This plate dips between the graphite plates of a PECVD boat, 10.5 mm apart, and holds one upright wafer, 156 to 182 mm square, 0.18 mm thick, with 4 N at 20 kPa, centred 157 mm from the mounting face and overhanging the tip to reach the boat's posts, with 1.5 mm clear each side and no metal contact. With x from that face and y from the centreline, it meets 5 h8 pins 8 mm tall at y ±32, M5 screws entering 11.5 mm at y 0 and ±45, 7 mm strips centred at x 15 with inner edges at y ±45, neighbours at 13 mm pitch, an M5 hose fitting in one long edge, and a 0.5 mm cover, 13 mm wide, over air runs (26, 24) to (26, 0) to (175, 0), arms to y ±31 at x 103 and 175, and prongs on to x 211. Make 2,800 yearly; 2 N sideways at the tip may move it 0.5 mm.

Thickness comes first. A 6.5 mm blade, 0.4 mm rims and the wafer make 7.08 mm, which leaves 1.71 mm on each side when they are centred as one. G10 laminate is stiff and non-metallic; it comes as sheet, so the plate is milled from both faces.

The root is 12.8 mm thick, 0.2 mm under the pitch, so the pins set the spacing and the roots don't push each other. The outer screw holes open into the strip slots, and an 11.5 mm screw ends flush there.

Five recesses of 14 x 4 mm give 263 mm² and 5.3 N. They are narrow because the wafer bends across the short span. Each has a 1 mm hole into a groove 5 mm wide and 3 mm deep in the back, which leaves 3.5 mm of blade. A 0.8 mm deep seat sinks the cover below the back face. A 3.2 mm drilling joins groove and port with twice the area of the five holes. Windows lighten the blade, with 2.2 mm corners for a 4 mm cutter.

The model, in FreeCAD:

```python
"""Plate."""

import math
import FreeCAD as App
import Part
from FreeCAD import Vector

PITCH = 13
LENGTH, WIDTH = 230, 108
ROOT_LENGTH = 36
ROOT_GAP = 0.2  # roots are milled, not ground, so they stand clear and dowels set the pitch
ROOT_T = PITCH - ROOT_GAP
BLADE_T = 6.5
SHOULDER_ANGLE = 30
RELIEF = (ROOT_T - BLADE_T) / 2
BLADE_X = ROOT_LENGTH + RELIEF / math.tan(math.radians(SHOULDER_ANGLE))
TAPER_X = 167
TIP_WIDTH, TIP_R = 70, 8
BEVEL = 0.6  # lead-in round both faces of the blade
EDGE_BREAK = 0.3  # cut on root, shoulders and windows, but drawn on the root only
CORNER_R = 2.2  # inside corners, round for the cutter
LUG, SLOT_W, SLOT_DEPTH = 11.5, 7, 12
SLOT_X = LUG + SLOT_W / 2
WINDOW_L, WINDOW_W = 49, 34
WAIST_L, WAIST_W, WAIST_FLAT = 29, 24, 20
WINDOW_X, WINDOW_Y, TIP_WINDOW_X = 139, 34, 203
WINDOWS = [(WINDOW_X, WINDOW_Y, 0), (WINDOW_X, -WINDOW_Y, 0), (TIP_WINDOW_X, 0, 90)]
EYE_L, EYE_W, EYE_X, EYE_Y = 12, 16, 52, 32
EYES = [(EYE_X, EYE_Y, 0), (EYE_X, -EYE_Y, 0)]
THREAD, THREAD_PITCH, SINK_D = 5, 0.8, 7.5
TAP_DRILL = THREAD - THREAD_PITCH
THREAD_DEPTH, TAP_DRILL_DEPTH = 13, 16
LUG_HOLES, MIDDLE_HOLE = (-45, 45), 0
PORT_X = 26
SPOT_D, SPOT_DEPTH, PORT_SINK_D = 9.5, 0.2, 5.6  # takes the fitting's seal and 8 mm hexagon
DOWEL_HOLES = (-32, 32)
DOWEL_D, DOWEL_DEPTH = 5, 10
DOWEL_DRILL, DOWEL_DRILL_DEPTH = 4.8, 12
WAFER_X = 157  # the wafer's centre: even the smallest overhangs the tip, and so reaches the boat's posts
PAD_REACH, PAD_Y = 54, 31
NEAR_X, FAR_X = WAFER_X - PAD_REACH, WAFER_X + PAD_REACH
PADS = [(WAFER_X, 0)] + [(x, y) for x in (NEAR_X, FAR_X) for y in (-PAD_Y, PAD_Y)]
PAD_L, PAD_W, PAD_HOLE = 14, 4, 1
RIM_W, RIM_H, RIM_BREAK = 2.5, 0.4, 0.15
AIR_D = 3.2
GROOVE_W, GROOVE_DEPTH, FORK_X = 5, 3, 175
WELL_Y, WELL_DEPTH = 24, 5.5
AIR_DEPTH = WIDTH / 2 - WELL_Y
COVER_W, COVER_T = 13, 0.5
COVER_SUNK = 0.2  # keeps thick sheet on a full glue line below the back face
GLUE_LINE, GUTTER = 0.1, 0.5  # the gutter round the cover takes surplus epoxy
SEAT_W, SEAT_DEPTH = COVER_W + 2 * GUTTER, COVER_SUNK + COVER_T + GLUE_LINE


def places(rows):
    return [App.Placement(Vector(x, y, 0), App.Rotation(Vector(0, 0, 1), angle))
            for x, y, angle in rows]


def rounded(corners):
    """Face with (x, y, radius) corners; where two arcs meet they make one round end."""
    points = [Vector(x, y, 0) for x, y, _ in corners]
    arcs = []
    for i, (_, _, r) in enumerate(corners):
        p = points[i]
        to_last = (points[i - 1] - p).normalize()
        to_next = (points[(i + 1) % len(points)] - p).normalize()
        half = to_last.getAngle(to_next) / 2
        start = p + to_last * (r / math.tan(half))
        middle = p + (to_last + to_next).normalize() * (r / math.sin(half) - r)
        end = p + to_next * (r / math.tan(half))
        if arcs and (arcs[-1][2] - start).Length < 1e-6:
            arcs[-1] = (arcs[-1][0], start, end)
        else:
            arcs.append((start, middle, end))
    edges = []
    for i, (start, middle, end) in enumerate(arcs):
        edges.append(Part.LineSegment(arcs[i - 1][2], start).toShape())
        if (end - start).Length > 1e-6:
            edges.append(Part.Arc(start, middle, end).toShape())
    return Part.Face(Part.Wire(edges))


def rounded_rectangle(length, width, r):
    x, y = length / 2, width / 2
    return rounded([(x, -y, r), (x, y, r), (-x, y, r), (-x, -y, r)])


def slotted_outline():
    """Root and blade, with the slots."""
    slot_y = WIDTH / 2 - SLOT_DEPTH
    half = [(0, WIDTH / 2, 0),
            (LUG, WIDTH / 2, 0), (LUG, slot_y, CORNER_R),
            (LUG + SLOT_W, slot_y, CORNER_R), (LUG + SLOT_W, WIDTH / 2, 0),
            (TAPER_X, WIDTH / 2, 0), (LENGTH, TIP_WIDTH / 2, TIP_R)]
    return rounded(half + [(x, -y, r) for x, y, r in half[::-1]])


def window_corners():
    """Four points with the sides drawn in between them."""
    half = [(WAIST_L / 2, 0), (WINDOW_L / 2, WINDOW_W / 2), (WAIST_FLAT / 2, WAIST_W / 2),
            (-WAIST_FLAT / 2, WAIST_W / 2), (-WINDOW_L / 2, WINDOW_W / 2)]
    return half + [(-x, -y) for x, y in half]


def window():
    return rounded([(x, y, CORNER_R) for x, y in window_corners()])


def eye():
    return rounded_rectangle(EYE_L, EYE_W, CORNER_R)


def pad(rim=0):
    """A suction recess, or with its rim the whole pad."""
    width = PAD_W + 2 * rim
    return rounded_rectangle(PAD_L + 2 * rim, width, width / 2)


def air_track(width):
    """A spine with an inlet, a cross arm and a fork: the shape of groove, seat and cover."""
    h = width / 2
    crotch = CORNER_R + (SEAT_W - width) / 2
    inlet = [(PORT_X - h, WELL_Y + h, h), (PORT_X + h, WELL_Y + h, h), (PORT_X + h, h, crotch)]
    half = [(NEAR_X - h, h, crotch), (NEAR_X - h, PAD_Y + h, h),
            (NEAR_X + h, PAD_Y + h, h), (NEAR_X + h, h, crotch),
            (FORK_X - h, h, crotch), (FORK_X - h, PAD_Y + h, h),
            (FAR_X + h, PAD_Y + h, h), (FAR_X + h, PAD_Y - h, h), (FORK_X + h, PAD_Y - h, crotch)]
    return rounded(inlet + half + [(x, -y, r) for x, y, r in half[::-1]] + [(PORT_X - h, -h, h)])


def drill(d, depth, start, direction):
    return Part.makeCylinder(d / 2, depth, start, direction)


def sink(d, start, direction):
    """A 90 degree countersink."""
    return Part.makeCone(d / 2, 0, d / 2, start, direction)


wafer_face, back = BLADE_T / 2, -BLADE_T / 2
X, Y, Z = Vector(1, 0, 0), Vector(0, 1, 0), Vector(0, 0, 1)

# Slab of root thickness, slotted in both edges
plate = slotted_outline().translated(Z * (-ROOT_T / 2)).extrude(Z * ROOT_T)
plate = plate.makeChamfer(EDGE_BREAK, [e for e in plate.Edges
                                       if abs(e.CenterOfMass.z) > ROOT_T / 2 - 0.01])

# Blade, thinned equally from both faces and bevelled
reliefs = []
for side in (1, -1):
    profile = [(ROOT_LENGTH, ROOT_T / 2), (BLADE_X, BLADE_T / 2), (LENGTH, BLADE_T / 2),
               (LENGTH, ROOT_T / 2), (ROOT_LENGTH, ROOT_T / 2)]
    wire = Part.makePolygon([Vector(x, -WIDTH, side * z) for x, z in profile])
    reliefs.append(Part.Face(wire).extrude(Y * (2 * WIDTH)))
plate = plate.cut(reliefs)
plate = plate.makeChamfer(BEVEL, [e for e in plate.Edges
                                  if abs(abs(e.CenterOfMass.z) - BLADE_T / 2) < 0.01
                                  and e.CenterOfMass.x > BLADE_X + 1])

# Windows
openings = []
for face, rows in ((window(), WINDOWS), (eye(), EYES)):
    cutter = face.translated(Z * -ROOT_T).extrude(Z * (2 * ROOT_T))
    openings += [cutter.transformed(place.toMatrix()) for place in places(rows)]
plate = plate.cut(openings)

# Cover seat, which runs on level into the root, then air groove and well
plate = plate.cut(air_track(SEAT_W).translated(Z * (back + SEAT_DEPTH)).extrude(Z * -ROOT_T))
plate = plate.cut(air_track(GROOVE_W).translated(Z * back).extrude(Z * GROOVE_DEPTH))
plate = plate.cut(Part.makeCylinder(GROOVE_W / 2, WELL_DEPTH, Vector(PORT_X, WELL_Y, back)))

# Pad rims and suction holes
rim = pad(RIM_W).extrude(Z * RIM_H).cut(pad().extrude(Z * RIM_H))
rim = rim.makeChamfer(RIM_BREAK, [e for e in rim.Edges if e.CenterOfMass.z > RIM_H - 0.01])
plate = plate.fuse([rim.translated(Vector(x, y, wafer_face)) for x, y in PADS])
plate = plate.cut([drill(PAD_HOLE, BLADE_T, Vector(x, y, wafer_face), -Z) for x, y in PADS])

# Tapped holes; those in the lugs run through into the slots
for y in LUG_HOLES:
    start = Vector(0, y, 0)
    plate = plate.cut([drill(THREAD, SLOT_X, start, X), sink(SINK_D, start, X)])
start = Vector(0, MIDDLE_HOLE, 0)
plate = plate.cut([drill(THREAD, THREAD_DEPTH, start, X), sink(SINK_D, start, X)])
plate = plate.cut(drill(TAP_DRILL, TAP_DRILL_DEPTH, start, X))

# Dowel holes
for y in DOWEL_HOLES:
    start = Vector(0, y, 0)
    plate = plate.cut([drill(DOWEL_D, DOWEL_DEPTH, start, X), sink(SINK_D, start, X)])
    plate = plate.cut(drill(DOWEL_DRILL, DOWEL_DRILL_DEPTH, start, X))

# Spot-faced port, drilled on into the well
port = Vector(PORT_X, WIDTH / 2, 0)
spot = port - Y * SPOT_DEPTH
plate = plate.cut(drill(SPOT_D, SPOT_DEPTH, port, -Y))
plate = plate.cut(drill(TAP_DRILL, TAP_DRILL_DEPTH, port, -Y))
plate = plate.cut(drill(AIR_D, AIR_DEPTH, port, -Y))
plate = plate.cut([drill(THREAD, THREAD_DEPTH - SPOT_DEPTH, spot, -Y), sink(PORT_SINK_D, spot, -Y)])

result = plate
Part.show(result)
```
